- The broad panel of a brick robot's spoiler, and the piece that ties its two arms and two end blocks together.
- Datum: x from the middle, y rearward from the front pins, z from mid-height.
- Arms: friction pins come up from below at x ±16, y 0 and 16.
- End blocks: pins enter sideways at y 0 and 8, z 0; the blocks begin at x ±28.1. Keep a third place free at y 16 for other models.
- Pins: 4.9 mm holes with a 6.2 × 0.8 mm recess at the mouth. A pin's lip, 5.5 mm across, opens 7.1 mm from the middle of its collar, which lies at x ±28 or z -4, and must catch behind something.
- Bricks above and below begin at z ±4.1; a cross tube in front ends at y -4.3.
- Children lift the robot by it: 400 g, centred about 75 mm ahead of the panel's middle.
- 100,000 a year.

Ten pin holes in two directions suggest a hollow panel, open underneath, moulded in ABS. It is 55.8 × 23.4 × 7.8 mm, 0.2 mm short of the neighbouring bricks at each end and at top and bottom.

The sideways pins settle the ends. Their lips open at 7.1 mm, so each end is a rail 7.0 mm thick with the hollow behind it, for the lip to click out into. A plain hollow would be too tight for that at y 0 and 16: its front and rear walls would stand 2.5 mm from the pin's axis and the lip needs 2.75 mm, so one half of it would stay shut. Under the skin, at 2.6 mm, a pin turned that way would open only half of its upper lip. So the first 1 mm of the hollow behind each rail reaches out to y -2.9 and 18.9 and up to z 2.9, which leaves 0.8 mm walls and a 1.0 mm skin there. Three holes go through each rail, on one slide a side. The upright pins get four round bosses, 7.2 mm across, with holes right through and a recess at the top for the lip to catch in.

Between these the panel needs little strength. The robot weighs 4 N, about 75 mm ahead of a hand on the panel. Held level, that is 300 N·mm on pins 16 mm apart, and with the weight itself the front two pull about 10 N each. If the front wall alone took both in the middle of the 32 mm between its bosses, it would see 14 MPa, a third of what ABS bears. A 1.3 mm skin with 1.2 mm front and rear walls does it, and keeps weight low at the top of the robot. Whether the front pins hold 10 N each is still to be tried.

The part in CadQuery (millimetres):

```python
"""Wing."""

import math
import cadquery as cq

M = 8  # one module
BEAM_W = 7.4
BEAM_T = 7.8
HOLE_D, LAND, RECESS_D, RECESS_DEPTH = 4.9, 2.8, 6.2, 0.8
SOCKET_T = BEAM_T - RECESS_DEPTH  # a wall that a pin's lip catches behind
END_GAP = 0.1  # each brick is this much short of its module
DRAFT = 0.6
SLOPE = math.tan(math.radians(DRAFT))


def turned(*profile):
    """A body of revolution about z from its (radius, z) corners."""
    return cq.Workplane("XZ").polyline(profile).close().revolve(360, (0, 0, 0), (0, 1, 0))


def pin_hole(thickness=BEAM_T):
    """Through hole along z: a land that grips in the middle, then draft, and a recess at each mouth."""
    floor = thickness / 2 - RECESS_DEPTH
    mouth = [
        (HOLE_D / 2, LAND / 2),
        (HOLE_D / 2 + (floor - LAND / 2) * SLOPE, floor),
        (RECESS_D / 2 - 0.03, floor),
        (RECESS_D / 2 + 0.02, thickness / 2 + 0.5),
        (0, thickness / 2 + 0.5),
    ]
    return turned(*[(r, -z) for r, z in mouth[::-1]], *mouth)


def pin_socket():
    """Hole from a face at z = 0 down through a wall, drafted one way."""
    mouth = HOLE_D / 2 + (SOCKET_T - RECESS_DEPTH) * SLOPE
    return turned(
        (0, 1),
        (RECESS_D / 2 + 0.04, 1),
        (RECESS_D / 2 - 0.03, -RECESS_DEPTH),
        (mouth, -RECESS_DEPTH),
        (HOLE_D / 2, -SOCKET_T),
        (HOLE_D / 2, -SOCKET_T - 0.3),
        (0, -SOCKET_T - 0.3),
    )


def make_wing():
    """The spoiler's panel: a skin between two rails, with its front row of holes on y = 0."""
    half, top = 3.5 * M - END_GAP, BEAM_T / 2
    posts = [(s * 2 * M, y) for s in (1, -1) for y in (0, 2 * M)]

    outline = cq.Sketch().rect(2 * half, 2 * M + BEAM_W).vertices().fillet(1)
    wing = cq.Workplane("XY", origin=(0, M, -top)).placeSketch(outline).extrude(BEAM_T, taper=DRAFT)

    pocket = (
        cq.Sketch()
        .push([(0, M)])
        .rect(2 * (half - SOCKET_T), 2 * M + BEAM_W - 2.4)
        .reset()
        .push(posts)
        .circle(BEAM_W / 2 - 0.1, mode="s")
        .reset()
        .clean()
    )
    wing = wing.cut(
        cq.Workplane("XY", origin=(0, 0, -top)).placeSketch(pocket).extrude(BEAM_T - 1.3, taper=DRAFT)
    )

    # room behind each rail for the lips of the sideways pins
    wing = wing.cut(
        cq.Workplane("XY", origin=(0, 0, -top))
        .pushPoints([(s * (half - SOCKET_T - 0.5), M) for s in (1, -1)])
        .rect(1, 2 * M + BEAM_W - 1.6)
        .extrude(BEAM_T - 1, taper=DRAFT)
    )

    hole = pin_hole()
    for x, y in posts:
        wing = wing.cut(hole.translate((x, y, 0)))

    for s in (1, -1):
        socket = pin_socket().rotate((0, 0, 0), (0, 1, 0), s * 90)
        for k in range(3):
            wing = wing.cut(socket.translate((s * half, k * M, 0)))
    return wing


result = make_wing()
```
